Two cords from a snare drum's wires end on this part, which a thumb nut moves 4 mm up or down from its middle position to set their pull, 105 N in all. With the lever's pivot as datum (y up, z out from the drum), it slides on a 17 mm wide plate whose face is at z 11.05. A rivet at y −2 keeps it there: the shoulder is 4.2 mm thick, and the head leaves 2.55 mm above the plate. The cords, 1.5 mm thick, come up from below at x ±12.5 and are knotted in front. An M4 stem at z 19 is fixed in the part and runs up through a flange whose underside is at y 33.6. Round it sits a 7 mm spring that wants 15.6 mm of length. The drum's maker needs 10,000 a year.

This part joins a thin sliding plate to a thick threaded boss, which a zinc die casting does in one piece. The plate is 2.2 mm thick and leaves 0.35 mm under the rivet's head before plating.

A slot 4.4 mm wide and 12.2 mm long runs over the rivet, and its ends stop the setting at 4 mm each way. Below, the plate widens to a 35 mm bar with a 3 mm hole for each cord, outside the plate that it slides on.

The boss, 9 mm wide and 8 mm long, is tapped M4 and ends at y 18, which leaves the spring its 15.6 mm. It is cored from behind to avoid a thick lump.

The stem pulls 6.8 mm outside the plate's middle. At the slot that gives at most 105 x 6.8 / 10.2 mm³, about 70 MPa, which zinc carries.

The part in OpenSCAD (millimetres):

```openscad
// Carrier.

$fn = 96;

CORD_X = 12.5;
PLATE_T = 1.9;
PLAY = 0.05;
CARRIER_Z = 3.3 + 4 * (PLATE_T + PLAY);
PIVOT_HOLE = 4.4;
SHOULDER_D = 4.2;
KEEPER_Y = -2;
STEM_Z = 19;
STEM_D = 4;
SETTING = 4;
CARRIER_T = 2.2;
CARRIER_W = 17;
CARRIER_Y = -7;
CARRIER_BAR = [35, 10];
CARRIER_BOSS = [9, 8];
CARRIER_TOP = 18;
END_HOLE = 3;

tapped = true;

bar_l = CARRIER_BAR[0];
bar_w = CARRIER_BAR[1];
boss_w = CARRIER_BOSS[0];
boss_l = CARRIER_BOSS[1];
boss_y = CARRIER_TOP - boss_l / 2;
boss_z = CARRIER_Z + CARRIER_T;
boss_h = STEM_Z + boss_w / 2 - boss_z;
boss_taper = 1;

plate_fillet = 3;
top_fillet = 4;
base_fillet = 0.4;
core_fillet = 0.6;
eps = 0.01;

// Corners on the +x side, followed by their mirror images.
function both_sides(half) =
    concat(half, [for (i = [len(half) - 1 : -1 : 0]) [-half[i][0], half[i][1]]]);

// Points of an arc; a single point if r is 0.
function arc(c, r, from, to) =
    let (n = r > 0 ? 24 : 0)
    [for (i = [0 : n]) c + r * [cos(from + (to - from) * i / max(n, 1)),
                                sin(from + (to - from) * i / max(n, 1))]];

// Rounded top corner of a side that starts at x and leans inwards by the angle a.
function top_corner(x, h, a, r) =
    arc([x - (h - r) * tan(a) - r / cos(a), h - r], r, a, 90);

// Fillet between the plate and a side that starts at x and leans inwards by a.
function foot(x, a, r) =
    arc([x - r * tan(a) + r / cos(a), r], r, 270, 180 + a);

module plate() {
    translate([0, 0, CARRIER_Z])
        linear_extrude(CARRIER_T)
            offset(r = -plate_fillet)
                offset(r = 2 * plate_fillet)
                    offset(delta = -plate_fillet)
                        polygon(both_sides([
                            [bar_l / 2, CARRIER_Y - bar_w / 2],
                            [bar_l / 2, CARRIER_Y + bar_w / 2],
                            [CARRIER_W / 2, CARRIER_Y + bar_w / 2],
                            [CARRIER_W / 2, CARRIER_TOP + 0.5]
                        ]));
}

module openings() {
    // its ends stop the setting
    hull()
        for (s = [-1, 1])
            translate([0, KEEPER_Y + s * (SETTING + (SHOULDER_D - PIVOT_HOLE) / 2), CARRIER_Z - eps])
                cylinder(d = PIVOT_HOLE, h = CARRIER_T + 2 * eps);
}

module end_holes() {
    for (x = [CORD_X, -CORD_X])
        translate([x, CARRIER_Y, CARRIER_Z - eps])
            cylinder(d = END_HOLE, h = CARRIER_T + 2 * eps);
}

// Outline of the boss from one side, with its root sunk into the plate.
module boss_profile(w, r) {
    base = foot(w / 2, boss_taper, base_fillet);
    polygon(both_sides(concat(
        [[base[0][0], -CARRIER_T / 2]],
        base,
        top_corner(w / 2, boss_h, boss_taper, r)
    )));
}

module boss() {
    translate([0, boss_y, boss_z])
        intersection() {
            rotate([90, 0, 0])
                linear_extrude(2 * boss_l, center = true)
                    boss_profile(boss_w, top_fillet);
            rotate([90, 0, 90])
                linear_extrude(2 * boss_w, center = true)
                    boss_profile(boss_l, 0);
        }
}

// the boss is cored from behind
module core() {
    translate([0, boss_y, CARRIER_Z])
        rotate_extrude()
            polygon(concat(
                [[0, -eps], [2.5, -eps], [2.5, 0]],
                top_corner(2.5, 3.4, atan((2.5 - 2.3) / 3.4), core_fillet),
                [[0, 3.4]]
            ));
}

module carrier() {
    difference() {
        union() {
            plate();
            boss();
        }
        openings();
        end_holes();
        core();
        if (tapped)
            translate([0, CARRIER_TOP, STEM_Z])
                rotate([90, 0, 0])
                    cylinder(d = STEM_D, h = boss_l);
    }
}

carrier();
```
